This manifold closes three pump cylinders and houses their valves. Datum: rear joint face on the middle cylinder's axis; x forward, y sideways, z up; mm.

- Cylinders: y 0, ±85. The 55 plungers' ends reach x 63.
- Sleeves enter from behind: 73 × 16 deep at the cylinders; 48 × 14 deep at the feeds, z −90, with 36 passages.
- Dowels: 10 diameter, at y ±137, z 0. Head screws: M16 × 110 at y ±42.5, ±127.5, z ±35, gripping 87.
- Six equal valve sets: 50 seat, its floor 104 below the plug's shoulder; 62 room round the cage; 60 plug nose, 38 long; 66 × 4 square thread, 6–22 below the 81 shoulder.
- Outlets: 1 1/4 NPT, both sides.

Valves must come out with pipes connected. Cylinder pressure pulsates to 83 bar, 650 times a minute; feed is 3.5 bar. Fresh water, 50 °C. Make 300 a year.

Valve access settles the layout. The inlet valves lie in line with the feeds and open to the front; the discharge valves stand over the cylinders and open at the top. That leaves both sides free for pipes, and trapped air rises out of the cylinders. A little stays under the upper plugs, whose noses end 17 mm above the gallery's crown. A 34 mm riser joins each pair, and a 34 mm gallery crosses the three upper valves.

The body is sand cast in brass CC754S, machined and nickel plated. All passages are straight and open to the outside, for core supports and tools.

Round the 62 mm upper valve rooms the wall is 14 mm, for a hoop stress of 8.3 × (45² + 31²) / (45² − 31²) = 23 MPa. The cylinder ends are 15 mm thick with a shallow dome, and stop 11 mm beyond the plungers. Where bores cross, stress is higher, so that needs a pulsating pressure test.

The plug threads lie outside the O-rings' bores and stay dry.

The model, in CadQuery:

```python
"""Discharge manifold. The rear joint face lies at x 482 here, not at x 0; y and z are the brief's."""

import math
import cadquery as cq

SPACING = 85
LINES = (-SPACING, 0, SPACING)
DRAFT, STOCK = 1.5, 3  # of the sand castings
LEAD_IN = 0.8  # at the mouth of each bore that an O-ring enters
CLEAR = {10: 11, 16: 17.5}
DOWEL_SLIP_D = 10.1
DOWEL_L = 24
DOWEL_Y = 137
DOWELS = [(-DOWEL_Y, 0), (DOWEL_Y, 0)]
JOINT_X = 482
VALVE_X = 537
FACE_X = 571
BLOCK, BLOCK_R, BLOCK_EDGE_R, RIDGE_R = (288, 102), 16, 3, 12
BARREL_R = 45
GALLERY_R = 30
PAD_R = 12
OUTLET_Z, OUTLET_Y, OUTLET_PAD, PAD_T, PAD_HOLES = 78, 157, 80, 32, 50
OUTLET_PORT = 42
PORT_L = 26
PORT_TAPER = 1 / 16
OUTLET_BORE = 34
SUCTION_Z, TOP_Z, PLUG_X = -90, 150, 606
BETWEEN, END_RIB_Y, RIB_HOLE, PAD_HOLE_L = (-SPACING / 2, SPACING / 2), 138, (6, 8), 22
HEAD_SCREWS = [(k * SPACING / 2, z) for k in (-3, -1, 1, 3) for z in (-35, 35)]
SCREW_SEAT_X, SCREW_SEAT_D = FACE_X - 2, 26
CHAMBER_D = 62
CHAMBER_X = 556
SPACER_D = 73
SPACER_L = 32
INLET_SPACER_D = 48
INLET_SPACER_L = 28
THROAT_D = 36
VALVE_DEPTH = 104
SEAT_D = 50
SEAT_RECESS = 16
ROOM_D = 62
THREAD_MINOR = 62
THREAD_MAJOR = 66
LEAD = 4
THREAD_Z = (-22, -6)
NOSE_D = 60
NOSE_BORE_L = 40


def on_x(x, spots, way=1):
    """Places on a face across x at the spots (y, z), looking along x or against it."""
    return [cq.Location(cq.Plane((x, y, z), (0, way, 0), (way, 0, 0))) for y, z in spots]


def on_y(y, spots):
    """Places on both sides, at y and -y, at the spots (x, z), looking outward."""
    return [cq.Location(cq.Plane((x, side * y, z), (1, 0, 0), (0, side, 0))) for side in (-1, 1) for x, z in spots]


def at(*points):
    """Upright places at the points."""
    return [cq.Location(cq.Vector(*p)) for p in points]


def placed(solid, places):
    """Copies of the solid, one at each place."""
    return cq.Workplane().newObject([s.moved(place) for place in places for s in solid.solids().vals()])


def row(z):
    return [(y, z) for y in LINES]


def disc(d, z0, z1):
    return cq.Workplane(origin=(0, 0, (z0 + z1) / 2)).cylinder(abs(z1 - z0), d / 2)


def turned(*outline):
    """A solid of revolution about z through the points (radius, z)."""
    return cq.Workplane("XZ").polyline(outline).close().revolve(360, (0, 0, 0), (0, 1, 0))


def lead_in(d, z=0, size=LEAD_IN):
    """The cutter that chamfers the mouth, at z, of the bore d."""
    return turned((0, z - 2 * size), (d / 2 - size, z - 2 * size), (d / 2 + size, z), (0, z))


def drafted(outline, z0, z1, angle=DRAFT):
    """An outline on the parting plane, drawn down to z0 and up to z1 with draft."""
    solid = cq.Workplane()
    if z0:
        solid = solid.union(cq.Workplane().placeSketch(outline).extrude(-z0, taper=angle).mirror("XY"))
    if z1:
        solid = solid.union(cq.Workplane().placeSketch(outline).extrude(z1, taper=angle))
    return solid


def slab(size, r, z0, z1, angle=DRAFT):
    """A drafted block, its corners rounded by r; a slot or a cone where r is half a side."""
    if 2 * r == max(size):
        outline = cq.Sketch().circle(r)
    elif 2 * r == min(size):
        outline = cq.Sketch().slot(max(size) - 2 * r, 2 * r, 90 * (size[1] > size[0]))
    elif r:
        outline = cq.Sketch().rect(*size).vertices().fillet(r)
    else:
        outline = cq.Sketch().rect(*size)
    return drafted(outline, z0, z1, angle)


def cone(r, z0, z1, angle=DRAFT):
    return slab((2 * r, 2 * r), r, z0, z1, angle)


def crowned(solid, r):
    """The solid with the rim of its top face rounded."""
    return solid.faces(">Z").edges().fillet(r)


def blend(body, feature, r):
    """Adds a feature to a casting and fillets the seam that it leaves."""
    whole = body.union(feature)
    old = body.edges().vals() + feature.edges().vals()
    seam = cq.Compound.makeCompound(whole.edges().vals()).cut(*old)
    return whole.newObject(seam.Edges()).fillet(r)


def port_pad(size, r, y0, y1):
    """A square pad round a port, from y0 to y1, drafted both ways along x."""
    pad = placed(slab((y1 - y0, size), 0, -size / 2, size / 2, 1), on_x(0, [((y0 + y1) / 2, 0)]))
    return pad.edges("|Y").edges("<X or >X").fillet(r).mirror("XZ", union=True)


def head_block(x, back, front, edge_r):
    """The block that the eight head screws pass through, with a ridge for a dowel at each side."""
    block = crowned(slab(BLOCK, BLOCK_R, back - x, front - x, 1), edge_r)
    ridge = slab((2 * (DOWEL_Y + RIDGE_R), 2 * RIDGE_R), RIDGE_R, back - x, front - edge_r - x, 1)
    place = on_x(x, [(0, 0)])
    return placed(block, place).union(placed(crowned(ridge, edge_r), place))


def ports(x, z, y, d):
    port = turned((0, -PORT_L), ((d - PORT_TAPER * PORT_L) / 2, -PORT_L), (d / 2, 0), (0, 0))
    return placed(port, on_y(y, [(x, z)]))


VALVES = [cq.Location(cq.Plane((PLUG_X, y, SUCTION_Z), (0, 0, 1), (1, 0, 0))) for y in LINES] + at(*[(VALVE_X, y, TOP_Z) for y in LINES])


def end_rib(height):
    outline = [(-27, 0), (-27, -14), (27, -14), (27, 0), (13, 4), (8, 21), (-8, 21), (-13, 4)]
    rib = cq.Workplane().polyline(outline).close().extrude(height)
    return rib.edges("|Z").edges(cq.selectors.BoxSelector((-30, 1, -1), (30, 30, height + 1))).fillet(6)


def chamber_dome():
    r = (40**2 + 3.5**2) / (2 * 3.5)
    half = math.asin(40 / r) / 2
    return (
        cq.Workplane("XZ")
        .moveTo(0, 3)
        .threePointArc((r * math.sin(half), 3 - r + r * math.cos(half)), (40, -0.5))
        .lineTo(0, -0.5)
        .close()
        .revolve(360, (0, 0, 0), (0, 1, 0))
    )


def bead(r, length):
    return cone(r, -4, length, 1).faces("|Z").edges().fillet(3)


def discharge_casting():
    """The outside of the discharge manifold as cast, parted across x through its upright valves."""
    back, front, top = JOINT_X - STOCK - VALVE_X, PLUG_X + STOCK - VALVE_X, TOP_Z + STOCK
    barrel = turned((0, 30), (BARREL_R - 14, 30), (BARREL_R, 40), (BARREL_R, top + 2), (0, top + 2))
    body = blend(cq.Workplane(), placed(barrel, at(*[(VALVE_X, y, 0) for y in LINES])), 5)

    web = slab((2 * GALLERY_R + 3, 20), 10, 0, top + 2 - OUTLET_Z, 0.5)
    body = blend(body, placed(web, at(*[(VALVE_X, y, OUTLET_Z) for y in BETWEEN])), 3)

    ends = [cq.Location((VALVE_X, side * (END_RIB_Y - 11), OUTLET_Z), (0, 0, 90 - 90 * side)) for side in (-1, 1)]
    body = blend(body, placed(end_rib(top + 2 - OUTLET_Z), ends), 3)

    body = body.intersect(placed(slab((400, 2 * top + 2), 0, -60, 60, 1), on_x(VALVE_X, [(0, 0)])))

    gallery = cq.Workplane("XZ", origin=(VALVE_X, 0, OUTLET_Z)).cylinder(2 * (OUTLET_Y - PAD_T) + 4, GALLERY_R)
    body = body.union(gallery)
    pads = port_pad(OUTLET_PAD, PAD_R - 2, OUTLET_Y - PAD_T, OUTLET_Y + STOCK)
    body = body.union(placed(pads, at((VALVE_X, 0, OUTLET_Z))))
    body = blend(body, head_block(VALVE_X, JOINT_X - STOCK, FACE_X, BLOCK_EDGE_R), 2)

    body = body.union(placed(chamber_dome(), on_x(FACE_X, row(0))))
    body = blend(body, placed(cone(BARREL_R + 1, back, front, 1), on_x(VALVE_X, row(SUCTION_Z))), 3)

    bridge = slab((2 * (SPACING + 36), 40), 4, back, FACE_X - VALVE_X - 4, 1)
    body = body.union(placed(bridge, on_x(VALVE_X, [(0, SUCTION_Z + 25)])))
    web = slab((20, 64), 10, back + 20, front - 6, 1)
    body = body.union(placed(web, on_x(VALVE_X, [(y, SUCTION_Z) for y in BETWEEN])))
    corners = on_x(VALVE_X, [(side * (SPACING + 35), SUCTION_Z - 37) for side in (-1, 1)])
    return blend(body, placed(bead(13, front - 6), corners), 5)


def discharge_room():
    """The valve rooms, pump chambers, risers and outlet gallery, as cored."""
    mouth = SEAT_RECESS - VALVE_DEPTH  # a cone leads the seat's O-ring in
    valve_room = turned((0, mouth - 3), (SEAT_D / 2 - 1, mouth - 3), (ROOM_D / 2, mouth + 4), (ROOM_D / 2, -NOSE_BORE_L), (0, -NOSE_BORE_L))
    return (
        cq.Workplane()
        .union(placed(disc(NOSE_D - 2 * STOCK, 40, -NOSE_BORE_L - 1), VALVES))
        .union(placed(valve_room, VALVES))
        .union(placed(disc(THROAT_D, JOINT_X - 40, VALVE_X), on_x(0, row(SUCTION_Z))))
        .union(placed(disc(CHAMBER_D, JOINT_X - 50, CHAMBER_X), on_x(0, row(0))))
        .union(placed(disc(THROAT_D - 2, SUCTION_Z, OUTLET_Z), at(*[(VALVE_X, y, 0) for y in LINES])))
        .union(cq.Workplane("XZ", origin=(VALVE_X, 0, OUTLET_Z)).cylinder(2 * OUTLET_Y + 80, OUTLET_BORE / 2))
    )


def thread_turns(section, z, count):
    """Turns of a thread's groove, rising from z."""
    helix = cq.Workplane(obj=cq.Wire.makeHelix(LEAD, LEAD, THREAD_MINOR / 2))
    turn = cq.Workplane("XZ").polyline(section).close().sweep(helix, isFrenet=True)
    return [turn.translate((0, 0, z + k * LEAD)) for k in range(count)]


minor, major = THREAD_MINOR / 2, THREAD_MAJOR / 2
body = discharge_casting().cut(discharge_room())

# Faces the casting: takes off all that stands beyond each place
faced = on_x(JOINT_X, [(0, 0)], -1) + on_x(PLUG_X, [(0, 0)]) + on_y(OUTLET_Y, [(VALVE_X, OUTLET_Z)]) + at((VALVE_X, 0, TOP_Z))
body = body.cut(placed(cq.Workplane().box(600, 600, 40, centered=(True, True, False)), faced))

body = body.cut(ports(VALVE_X, OUTLET_Z, OUTLET_Y, OUTLET_PORT))
pad_holes = [(VALVE_X + i * PAD_HOLES / 2, OUTLET_Z + j * PAD_HOLES / 2) for i in (-1, 1) for j in (-1, 1)]
body = body.cut(placed(disc(12, 0, -PAD_HOLE_L), on_y(OUTLET_Y, pad_holes)))

for z, d, length in (0, SPACER_D, SPACER_L), (SUCTION_Z, INLET_SPACER_D, INLET_SPACER_L):
    places = on_x(JOINT_X, row(z), -1)
    body = body.cut(placed(disc(d, 0, -length / 2), places)).cut(placed(lead_in(d), places))

body = body.cut(placed(disc(DOWEL_SLIP_D, 0, DOWEL_L / 2 + 2), on_x(JOINT_X, DOWELS)))
body = body.cut(placed(disc(CLEAR[16], JOINT_X, FACE_X), on_x(0, HEAD_SCREWS)))
body = body.cut(placed(disc(SCREW_SEAT_D, SCREW_SEAT_X, FACE_X + 20), on_x(0, HEAD_SCREWS)))
body = body.cut(placed(disc(RIB_HOLE[0], 0, -RIB_HOLE[1]), at(*[(VALVE_X, side * END_RIB_Y, TOP_Z) for side in (-1, 1)])))

for cutter in (
    disc(SEAT_D, -NOSE_BORE_L, -VALVE_DEPTH),
    disc(NOSE_D, 0, -NOSE_BORE_L),
    disc(THREAD_MINOR, 0, THREAD_Z[0]),
    disc(THREAD_MAJOR + 0.4, THREAD_Z[0], THREAD_Z[0] - LEAD),
    lead_in(NOSE_D, THREAD_Z[0] - LEAD),
):
    body = body.cut(placed(cutter, VALVES))

for turn in thread_turns([(minor - 0.5, -1.2), (major, -1.03), (major, 1.03), (minor - 0.5, 1.2)], THREAD_Z[0] - LEAD / 2, 7):
    body = body.cut(placed(turn, VALVES))

result = body
```
